Upper half of the case of a drone's six-cell battery. Datum: the seam plane z 0, with x across and y to the rear; mm.
- The tub below has straight sides at x ±63 from y -81 to 130, closed by half-ellipses 34 long in front and 50 behind. A foam gasket lies on its rim, and inside that a lip stands 3 above the seam.
- Four M3 screws come up from the tub at (±53, -35) and (±53, 100), reaching 5 above the seam.
- The cells fill 88 x 200 about y 22. Foam on them reaches z 39.9 and must be pressed by 1, evenly, while the cells swell with age.
- Foam 2 thick on each side of the cells is to be held at 1.7. The cells' tabs, with foam between them, run back to the board within x ±30; leave them free.
- A board 74 wide and 1.6 thick stands across at y 132 to 133.6, up to z 28; hold its edges.
- Two 25 mm straps cross the hood at y ±66.
- Rain and salt spray; low weight. 120 a year.

Outside, the hood must shed rain and take the straps smoothly; inside, it must press flat. A half capsule of 63 mm radius with a 1.4 mm wall does the first. At this volume it is printed in PA12, which also allows the inner structure in one piece.

A flat deck at z 38.9 presses the foam by 1 mm. Swelling cells push it up, so three cross ribs and a spine tie it to the curved shell above. That closes off cells full of loose powder, and 12 mm holes run lengthwise through the ribs and the front stop to let it out.

Below the deck, ribs and stops keep the cells in place, and two slotted posts hold the board's edges. These start at z 3.5, just above the tub's lip.

Four bosses come down to the seam, where they meet the tub's and set the gasket's squeeze. Each takes a brass M3 insert, because the case may be opened again.

The model, in CadQuery:

```python
"""Pack hood."""

import cadquery as cq

ARM_Z = 252
PLATE_T = 2
DECK_GAP = 34
UPPER_Z = ARM_Z + DECK_GAP / 2
UPPER_TOP = UPPER_Z + PLATE_T
TRAY_POST_L = 6
PACK_R, PACK_Z, PACK_WALL = 63, 317, 1.4
PACK_FRONT, PACK_REAR, FRONT_DOME, REAR_DOME = -81, 130, 34, 50
TRAY_T, TRAY_PAD_T = 2, 1.5  # thickness of the tray that the pack stands on, and of its pad
TRAY_Z = UPPER_TOP + TRAY_POST_L
PACK_FLAT = PACK_Z - (TRAY_Z + TRAY_T + TRAY_PAD_T)
CELLS, CELL_W, CELL_L, CELL_T, CELL_Y, TAB_OUT = 6, 88, 200, 10, 22, 10
CELL_FOAM = 5
FOAM_PRELOAD = 1
SIDE_GAP = 1.7
RIB_YS = (-35, 32, 100)
CELL_Z = -PACK_FLAT + PACK_WALL + CELL_FOAM
CELL_MID, CELL_TOP, CELL_END = CELL_Z + CELLS * CELL_T / 2, CELL_Z + CELLS * CELL_T, CELL_Y + CELL_L / 2
PRESS_Z = CELL_TOP + 2 * CELL_FOAM - FOAM_PRELOAD
TAB_WAY = 68
BMS_Y, BMS_SIZE = CELL_END + TAB_OUT, (74, 56)
PACK_SCREWS = [(s * 53, y) for s in (1, -1) for y in (RIB_YS[0], RIB_YS[-1])]
BOARD_T = 1.6


def pack_body(inset):
    """The upper half of the capsule."""
    r = PACK_R - inset
    return (
        cq.Workplane("XY")
        .moveTo(0, PACK_REAR + REAR_DOME - inset)
        .ellipseArc(r, REAR_DOME - inset, 90, 180)
        .lineTo(-r, PACK_FRONT)
        .ellipseArc(r, FRONT_DOME - inset, 180, 270)
        .close()
        .revolve(180, (0, 0), (0, 1))
    )


def pack_frames():
    """Ribs with a shoe on each side foam, a stop at each end of the cells, and a post at each edge of the board"""
    return (
        cq.Workplane("XY", origin=(0, 0, 3.5))
        .pushPoints([(0, y) for y in (*RIB_YS, CELL_END - CELL_L - 1.1, CELL_END + 1.1, BMS_Y + BOARD_T / 2)])
        .rect(2 * PACK_R, PACK_WALL)
        .extrude(PACK_R)
        .pushPoints([(0, y) for y in RIB_YS])
        .rect(CELL_W + 2 * (SIDE_GAP + PACK_WALL), 16)
        .extrude(PACK_R)
        .pushPoints([(0, BMS_Y + BOARD_T / 2)])
        .rect(BMS_SIZE[0] + 5, BOARD_T + 4)
        .extrude(PACK_R)
        .pushPoints([(0, CELL_Y)])
        .rect(CELL_W + 2 * SIDE_GAP, CELL_L + 0.6)
        .cutBlind(PACK_R)
        .pushPoints([(0, BMS_Y)])
        .rect(TAB_WAY, 30)
        .cutBlind(PACK_R)
    )


def board_slot():
    """The protection board stands in it, bedded in silicone."""
    return (
        cq.Workplane("XY", origin=(0, BMS_Y + BOARD_T / 2, CELL_MID - BMS_SIZE[1] / 2))
        .rect(BMS_SIZE[0] + 0.5, BOARD_T + 0.5)
        .extrude(BMS_SIZE[1] + 0.3)
    )


# a flat deck, backed by ribs and a spine, presses the foam on the cells
deck = cq.Workplane("XY", origin=(0, CELL_Y, PRESS_Z)).rect(2 * PACK_R, CELL_L + 3.6).extrude(PACK_WALL)
spine = cq.Workplane("XY", origin=(0, CELL_Y, PRESS_Z)).rect(PACK_WALL, CELL_L).extrude(PACK_R)
deck_ribs = (
    cq.Workplane("XY", origin=(0, 0, PRESS_Z))
    .pushPoints([(0, y) for y in RIB_YS])
    .rect(2 * PACK_R, PACK_WALL)
    .extrude(PACK_R)
)
powder_ways = (  # ways out for the powder
    cq.Workplane("XZ", origin=(0, 0, PRESS_Z + 10))
    .pushPoints([(15, 0), (-15, 0)])
    .circle(6)
    .extrude(CELL_L, both=True)
)
screw_posts = cq.Workplane("XY").pushPoints(PACK_SCREWS).circle(4.4).extrude(PACK_R)

ribs = (
    pack_frames()
    .cut(board_slot())
    .union(deck)
    .union(spine)
    .union(deck_ribs)
    .cut(powder_ways)
    .union(screw_posts)
    .intersect(pack_body(PACK_WALL / 2))
)

hood = (
    pack_body(0)
    .cut(pack_body(PACK_WALL))
    .union(ribs)
    .cut(cq.Workplane("XY").pushPoints(PACK_SCREWS).circle(2).extrude(6))
    .cut(cq.Workplane("XY").pushPoints(PACK_SCREWS).circle(1.6).extrude(8))
)

result = hood
```
